The front bumper of a small indoor vehicle is a straight bar, and each end needs closing.

The bar's end, measured forward from its back: a steel channel 20 mm high and 8 mm deep, of 1.5 mm sheet with 3 mm outer corners, holds a hollow rubber strip. The strip is 17 mm high, reaches 18 mm, and has 5 mm front corners.

What the part must do:
- cover the cut steel edges and the hollow, so that a leg or a wall never meets them;
- give way with the strip when the bar is hit;
- stay within 10 mm of the bar's end, where the vehicle's side lies;
- reach neither behind the bar's back, which meets the body at full stroke, nor ahead of the strip's nose.

Yearly need: 400.

The end has to be as soft as the strip it closes, so the cap is EPDM as well, cut from 2 mm sheet. A flat piece needs no mould, and glue on the strip's end holds it, so cap and strip squash together.

The outline is 20 mm high and 18 mm deep. That covers the full height of the steel channel and ends level with the bar's back and with the strip's nose. The back corners have the channel's own 3 mm radius. The front corners have 6.5 mm, which is the strip's 5 mm plus the 1.5 mm by which the cap stands over it above and below.

At 2 mm thick it uses little of the 10 mm beside the bar. It is the same on both faces, so it fits either end.

CAD program (OpenSCAD, mm):

```openscad
// Bumper cap. A soft end for the strip, which gives with it; y points forward from the bar's back.

$fn = 96;

skin = 1.5;  // sheet of the bar's steel channel
bumper_h = 20;
bumper_deep = 18;
strip_r = 5;
end_cap_t = 2;

module outline() {
    front_r = strip_r + skin;
    back_r = 2 * skin;

    hull()
        for (side = [-1, 1]) {
            translate([side * (bumper_h / 2 - front_r), bumper_deep - front_r])
                circle(r = front_r);
            translate([side * (bumper_h / 2 - back_r), back_r])
                circle(r = back_r);
        }
}

module cap() {
    linear_extrude(height = end_cap_t)
        outline();
}

cap();
```
